- Covers the screws and the running gap where a robot's forearm meets the joint that rolls it.
- z = 0 is the face of the standing housing. The forearm's collar turns in front of it, from z −11 to −1.
- Seat on the collar: Ø97, 10 wide, with a shoulder at z −11.
- Sixteen notches for screw heads cut the seat. Each is 11 wide and open toward the gap.
- The skin on both sides is Ø100.
- The forearm turns a full turn each way, at up to 225°/s.
- Dust and splashes (IP54) must stay out.
- Fitters take the cover off by hand to reach the screws; no loose fasteners.
- 400 a year.

A cover that comes off by hand and seals without fasteners has to grip by its own stretch, so it is a moulded silicone ring. Its bore is Ø95.8, 1.2 under the seat, which stretches it by 1.3 %.

The ring is 2.1 mm thick where it leaves the shoulder and bridges the 11 mm notches. It is moulded at Ø100 outside. Stretched on, it grows to about Ø101, so it stands some 0.6 mm proud of the skin.

Past the collar's end the section thins to a lip, 0.4 mm at its tip. As moulded, the lip reaches 0.3 mm beyond the housing's face, so it is bent back and stays in touch all round. At 225°/s it rubs at 3.9 rad/s × 48 mm = 0.19 m/s, slow enough for a greased lip. Its wear is still to be tested.

CAD program (OpenSCAD, mm):

```openscad
// Joint band 17.

$fn = 360;

SEAM = 1;  // running gap between two links
mouth = 50;
band = 10;
z_face = -SEAM - band;
BAND_T = 1.5;
BAND_LIP = [0.4, 0.3];  // thickness at its tip, and how far the pod pushes it back
BAND_STRETCH = 1.2;  // a band's bore is moulded so much under its seat

// A turned profile of [diameter, z].
module turned(profile) {
    rotate_extrude()
        polygon([for (p = profile) [p[0] / 2, p[1]]]);
}

// It is stretched over the radial screws. Its greased lip shuts the running gap.
// It is drawn as moulded, into its seat and into the pod's face.
module joint_band() {
    d = 2 * mouth;
    bore = d - 2 * BAND_T - BAND_STRETCH;
    thick = BAND_LIP[0];
    press = BAND_LIP[1];
    turned([
        [bore, z_face],
        [d, z_face],
        [d - 0.3, -SEAM],
        [bore - 0.3 + 2 * thick, press],
        [bore - 0.3, press]
    ]);
}

joint_band();
```
